- The long member of a robot's forearm, between elbow and wrist. Power and bus wires run inside it.
- Datum: the tube's axis, with z = 0 at the wrist's shoulder. The elbow's shoulder is at z = 277.6; the two set the arm's length.
- Each end takes a spigot, 70.9 mm across and 16 mm long.
- The wrist's spigot has M3 threads at 0° (z = 6.5 and 12.5) and at 180° (z = 6.5). The elbow's has 4 mm cross holes at 90° and 270°, 8 mm from its shoulder. These set the two joints' axes parallel.
- Outside: 75 mm at most, since the wrist swings close by.
- Load: 231 N m of bending at the elbow's end.
- Stiffness: 49 N hung 314 mm beyond the wrist's end may add no more than 0.15 mm of sag there from this part.
- Splashes and cleaning fluid. 3,000 a year.

Stiffness decides this part, and for a given mass it comes from diameter. I use the full 75 mm and a 69.8 mm bore, a wall of 2.6 mm. Bending stiffness is then 69,000 x 388,000 N mm², and the 49 N add about 0.11 mm.

Extruded 6061-T6 tube is close to this shape already. It is turned outside, bored at the ends, drilled and anodised.

Each end is bored to 71 mm, which leaves 0.1 mm on diameter for adhesive round the spigot. The bores are 17 mm deep, 1 mm more than the spigots, so the tube's ends butt on the shoulders and set the length. The wall there is 2 mm, the weakest section: 231,000 / 8,150 = 28 MPa, and about three times that beside a hole, still far below yield.

Two 4 mm holes at the elbow's end take flush dowels, and three 3.1 mm holes at the wrist's take set screws. They hold the angle while the adhesive sets.

The part in build123d (millimetres):

```python
"""Forearm tube."""

import math
from collections import namedtuple
from types import SimpleNamespace
from build123d import *

FOREARM = 392.25
JOINT_SIZES = dict(
    name=("Large", "Small"),
    r=(58, 37.5),  # barrel and port
    out=(67.2, 50),  # centre to output face
    port=(68.65, 44.65),  # centre to port face
    crotch=((0.5, 1), (3, 1.5)),  # blend of port into barrel, on the output's and on the cap's side
    cheek=(24, 16),  # the same blend at the flanks
    seam=(38.5, 25),
    slant=(21, 23),
    top=(62, 55),
    top_slant=(9, 2),
    cap_round=(10, 10),
    panel_w=(30, 20),
    screw=(4, 3),  # thread of the coupling, gear and flange screws
    coupling_r=(50, 31),
    coupling_screw_l=(16, 14),
    port_thread=(8.5, 5.8),
    keyhole_d=(8.8, 6.8),
    twist=(10, 8),
    spanner_gap=(4, 3),
    spanner_jaw=((2.6, 13, 2.6), (2, 10, 2)),  # of the torque spanner for the seam: thick, wide, and how far its tips pass the screw's axis
    coupling_torque=((1.2, 2.4), (0.5, 1)),  # N m, in two rounds
    hub_d=(90, 54),
    hub_h=(10, 7),
    hub_grip=(6, 5),  # flange under the heads of its screws
    dish_d=(60, 32),
    gear_d=(110, 70),  # strain wave gear, sizes 25 and 14
    gear_screws=((51, 12, 35), (32, 9, 25)),  # circle radius, count, length
    spline_d=(85, 50),
    spline_w=(10, 6),
    spline_screws=((38.5, 12, 25), (22, 8, 16)),
    cup_d=(62, 35),
    race_w=(19, 14),
    roller=(3.5, 2.4),  # half diagonal of a crossed roller
    seal=((95, 5), (57, 3.5)),  # outside, width
    brim_d=(92, 56),
    brim_t=(3.5, 2.5),
    end_plate_t=(4, 2.5),
    end_plate_pilot=(1.9, 1.5),  # reaches into the brim, and stays clear of the flexspline's diaphragm
    cam_bore=(27, 17),
    front_bearing=("6805", "6802"),
    rear_bearing=("6805", "6803"),
    rear_fit=(0.02, 0.015),  # of the rear bearing (C4) in the aluminium end plate: tight to 65 C, and under 0.01 free at 80 C
    preload=(130, 50),  # N on the shaft's bearings, over the wave generator's thrust of 120 and 40 N at peak torque
    axle_bearing=("F6703", "F6700"),
    stator_d=(85, 50),
    shrink_fit=(0.1, 0.07),  # of the stator; the housing grows away by half of it at 80 C
    stack=(16, 13),
    coil_ends=(5.5, 4),
    phase_r=(38, 21.4),  # where the motor's leads leave the coils
    amps=(12, 2.5),  # in the winding at the motor's rated torque
    rotor_d=(56, 26),
    rotor_bore=(24, 16),
    tail_d=(22, 14),  # motor shaft under the brake
    axle_d=(17, 10),
    axle_bore=(14, 8),
    axle_press=(0.07, 0.055),  # interference on diameter, turned into turned
    press=(0.04, 0.03),  # the same, of reamed hubs on the ground motor shaft
    brake_force=(225, 55),  # N on two linings at 0.35: the joint slips at 231 and 41 N m, over the drive's peak and under the gear's limit
    clip_lug=(4.4, 3.9),  # height of the lugs of the clutch's circlip (DIN 471)
    room_r=(53.5, 34),  # inside of the barrel behind the motor
    pocket_w=(7, 6),
    boss_d=(8.5, 6.5),
    rib_depth=(18, 9),
    window_w=(14, 10),
    post_r=(49, 30),
    post_angles=((45, 135, 225, 315), (60, 180, 300)),
    cap_posts=((20, 10, 10, 20), (10, 10, 10)),
    star_r=(25, 18),  # tips of the star wheel, and the brake pin's axis
    encoder_d=(30, 22),
    meanders=(5, 3),
    notch_r=(45, 27.5),  # floor of the wire notches in plates and board
    # The drive board's sockets: power and bus from the port (J1, J3) and from the axle (J2, J4), motor, brake, fused power for the wrists
    sockets=(dict(J1=(17, 25), J2=(-3, 38), J3=(16, 40), J4=(-19, 27), J5=(-22, -23.5), J8=(-15, -38), J9=(-15, 41)),
             dict(J1=(-2.5, 27), J2=(-2.5, 17), J3=(5, 27), J4=(-14, 20), J5=(-16.5, -16.5), J8=(-13.5, -24.5))),
    loft=(52, 46),  # level of the wire loops under the cap
    loft_turn=(((0.7, 30, -1), (0.35, 50, 2)), ((0.7, 35, -2), (0.6, 95, -2), (0.55, 150, 0), (0.3, 195, 3))),  # share of post_r, angle from the tie, rise
    leads=((76, 22, 34, 22), (60, 17, 22, 12)),  # free lengths for motor, brake, motor encoder and output encoder
    bundle=(4, 2.6),  # across the power and bus wires that feed a joint
    tails=(dict(J1=36, J2=39, J3=22, J4=22, J9=24), dict(J1=20, J2=35, J3=14, J4=27)),  # free lengths from the plugs to their ties
    side_sockets=((36, 40), (19, 26)),  # radii of J6 for the motor encoder and J7 for the output encoder
)
LARGE, SMALL = (SimpleNamespace(**{key: pair[k] for key, pair in JOINT_SIZES.items()}) for k in (0, 1))
LIP = 2
PILOT_PLAY = 0.1
RIM_H = 2.5
RING_STEP = 1
RING_T = 0.8
COUPLING_ANGLES = [side * a for side in (1, -1) for a in range(30, 180, 30)]
CLIP_PLAY = 0.05
COVER_T = 1.9
COOLER_T = 3.04
STAR_T = 1.9
BOARD_T = 1.6
LOWER_POST = 12
SPACER_H = 3
UPPER_POST = 10
STAR_HEIGHT = 3
BRAKE_FLANGE = 2.3
CLUTCH_PLAY = 0.2
LINING_T = 0.8
WASHER_T = 0.76
BRAKE_SPRING_GAP = 2.5
GUIDE_D = 8
SOLENOID_SCREWS = 6
READER_ANGLE = 333
FORE_D, FORE_BORE, FORE_SOCKET, FORE_COLLAR = 75, 69.8, 71, 1.5
SPIGOT = 16
TUBE_PIN = 4
TUBE_PIN_ANGLES = (90, 270)
LOCK_SCREWS = ((0, 6.5), (0, 12.5), (180, 6.5))  # angle, distance from the forearm tube's end
LOCK_HOLE = 3.1
ELBOW_END = 61
BEARINGS = {"6802": (15, 24, 5), "6803": (17, 26, 5), "6805": (25, 37, 7), "F6700": (10, 15, 4), "F6703": (17, 23, 4)}
Clip = namedtuple("Clip", "t wall groove_d groove_w land")  # a retaining ring, its groove, and the least metal beyond that
SHAFT_CLIPS = {17: Clip(1, 1.7, 16.2, 1.1, 1.2), 18: Clip(1.2, 2.4, 17, 1.3, 1.5), 25: Clip(1.2, 2.2, 23.9, 1.3, 1.7), 26: Clip(1.2, 3.1, 24.9, 1.3, 1.7)}  # DIN 471
BORE_CLIPS = {26: Clip(1.2, 2.4, 27.2, 1.3, 1.8), 37: Clip(1.5, 3.3, 39, 1.6, 3)}  # DIN 472


def sin(angle):
    return math.sin(math.radians(angle))


def cos(angle):
    return math.cos(math.radians(angle))


def polar(r, angle):
    return r * cos(angle), r * sin(angle)


def circle_of(r, count):
    """Evenly spaced places that straddle +X."""
    return [polar(r, (k + 0.5) * 360 / count) for k in range(count)]


for j in (LARGE, SMALL):
    j.face = -j.out
    j.rim_top = j.face + RIM_H + RING_STEP
    j.mouth = j.rim_top + j.spanner_gap
    j.ring_r = j.r - 2 * RING_T
    j.ring_w = j.spanner_gap + 2 * RING_STEP
    j.pilot_r = j.r - LIP - PILOT_PLAY / 2
    j.gear_face = j.face + j.hub_h
    j.race = j.gear_face + j.spline_w
    j.brim = j.race + j.race_w
    j.end_plate = j.brim + j.brim_t
    j.seat = j.end_plate + j.end_plate_t
    j.front_z = j.gear_face - 0.5 - BEARINGS[j.front_bearing][2]
    j.rear_z = j.seat - 2 - BEARINGS[j.rear_bearing][2]
    j.shaft_clip, j.bore_clip = SHAFT_CLIPS[BEARINGS[j.rear_bearing][0]], BORE_CLIPS[BEARINGS[j.rear_bearing][1]]
    j.bore_clip_z = j.rear_z - CLIP_PLAY - j.bore_clip.t
    j.shaft_clip_top = j.rear_z + BEARINGS[j.rear_bearing][2] + CLIP_PLAY + j.shaft_clip.t
    j.cam_top = j.race + 2
    j.stator_seat = j.stator_d - j.shrink_fit
    j.iron = j.seat + j.coil_ends + 1
    j.iron_top = j.iron + j.stack
    j.deck = j.iron_top + j.coil_ends + 1
    j.star = j.deck + STAR_HEIGHT
    j.linings = (j.star - LINING_T, j.star + STAR_T)
    j.washer = j.linings[0] - WASHER_T
    j.sleeve_r = j.tail_d / 2 + 2
    j.clutch_bore = 2 * j.sleeve_r + CLUTCH_PLAY
    j.brake_clip = SHAFT_CLIPS[2 * j.sleeve_r]
    j.clip = j.washer - BRAKE_SPRING_GAP - j.brake_clip.t
    j.brake = j.clip - j.brake_clip.land
    j.disc = j.linings[1] + LINING_T + BRAKE_FLANGE
    j.shaft_end = j.disc + 1.6
    j.cooler = j.deck + COVER_T + LOWER_POST
    j.cooler_top = j.cooler + COOLER_T
    j.board = j.cooler_top + SPACER_H
    j.board_top = j.board + BOARD_T
    j.tether = j.board_top + UPPER_POST
    j.axle_end = j.tether + 1
    j.disc_r = j.star_r - GUIDE_D / 2 - 0.5
    j.reader_r = j.disc_r + 2
    j.wire_r = j.room_r - 0.3 - j.pocket_w / 2
    j.pin_at = (0, -j.star_r)
    j.posts = [polar(j.post_r, a) for a in j.post_angles]
    j.coupling_spots = [polar(j.coupling_r, a) for a in COUPLING_ANGLES]
    j.gear_spots = circle_of(*j.gear_screws[:2])
    j.spline_spots = circle_of(*j.spline_screws[:2])
    j.solenoid_spots = [(side * SOLENOID_SCREWS, -j.star_r) for side in (1, -1)]
    j.reader_spots = [tuple(Vector(j.reader_r + 2.5, side * 4).rotate(Axis.Z, READER_ANGLE))[:2] for side in (1, -1)]
    j.encoder_spots = [(0, side * (j.encoder_d / 2 - 2.2)) for side in (1, -1)]
    j.port_face = Plane((j.port, 0, 0), x_dir=(0, 0, 1), z_dir=(1, 0, 0))
    j.bridge = (j.sockets["J5"][0], j.sockets["J5"][1] + j.r * 0.3)  # middle of the power stage
    j.pad = (round(j.r * 0.39), round(j.r * 0.32))
WRIST_COLLAR = RIM_H + SMALL.ring_w + FORE_COLLAR
FORE_L = FOREARM - ELBOW_END - SMALL.port - WRIST_COLLAR
DOWN = (Align.CENTER, Align.CENTER, Align.MAX)


def flank_at(r, angle, z):
    return Plane((*polar(r, angle), z), x_dir=(0, 0, 1), z_dir=(*polar(1, angle), 0))


def chamfered(corners):
    """The (r, z) points of a profile; a third number chamfers that corner."""
    points = []
    for before, (r, z, *size), after in zip(corners[-1:] + corners, corners, corners[1:] + corners[:1]):
        for other in (before, after) if size else ():
            share = size[0] / math.dist((r, z), other[:2])
            points.append((r + (other[0] - r) * share, z + (other[1] - z) * share))
        points += [] if size else [(r, z)]
    return points


def turn(corners, mode=Mode.ADD):
    with BuildSketch(Plane.XZ) as half:
        Polygon(*chamfered(corners), align=None)
    revolve(half.sketch, Axis.Z, mode=mode)


def drill(face, spots, d, depth):
    with Locations(face), Locations(*spots):
        Cylinder(d / 2, depth, align=DOWN, mode=Mode.SUBTRACT)


def tube_pins(d, z):
    """Where the dowels of a spigot that reaches from z to z + SPIGOT meet a diameter."""
    return [flank_at(d / 2, angle, z + SPIGOT / 2) for angle in TUBE_PIN_ANGLES]


def tube_profile(outside, bore, socket, length):
    """A tube with both ends bored for their spigots."""
    r, deep = socket / 2, SPIGOT + 1
    return [(r, 0, 0.5), (outside / 2, 0), (outside / 2, length), (r, length, 0.5), (r, length - deep), (bore / 2, length - deep - 1), (bore / 2, deep + 1), (r, deep)]


def forearm_tube_holes():
    return [*((flank_at(FORE_D / 2, angle, z), LOCK_HOLE) for angle, z in LOCK_SCREWS), *((face, TUBE_PIN) for face in tube_pins(FORE_D, FORE_L - SPIGOT))]


outside = FORE_D
bore = FORE_BORE
socket = FORE_SOCKET
length = FORE_L
holes = forearm_tube_holes()

with BuildPart() as tube:
    turn(tube_profile(outside, bore, socket, length))
    for face, d in holes:
        drill(face, [(0, 0)], d, outside - bore)

result = tube.part
```
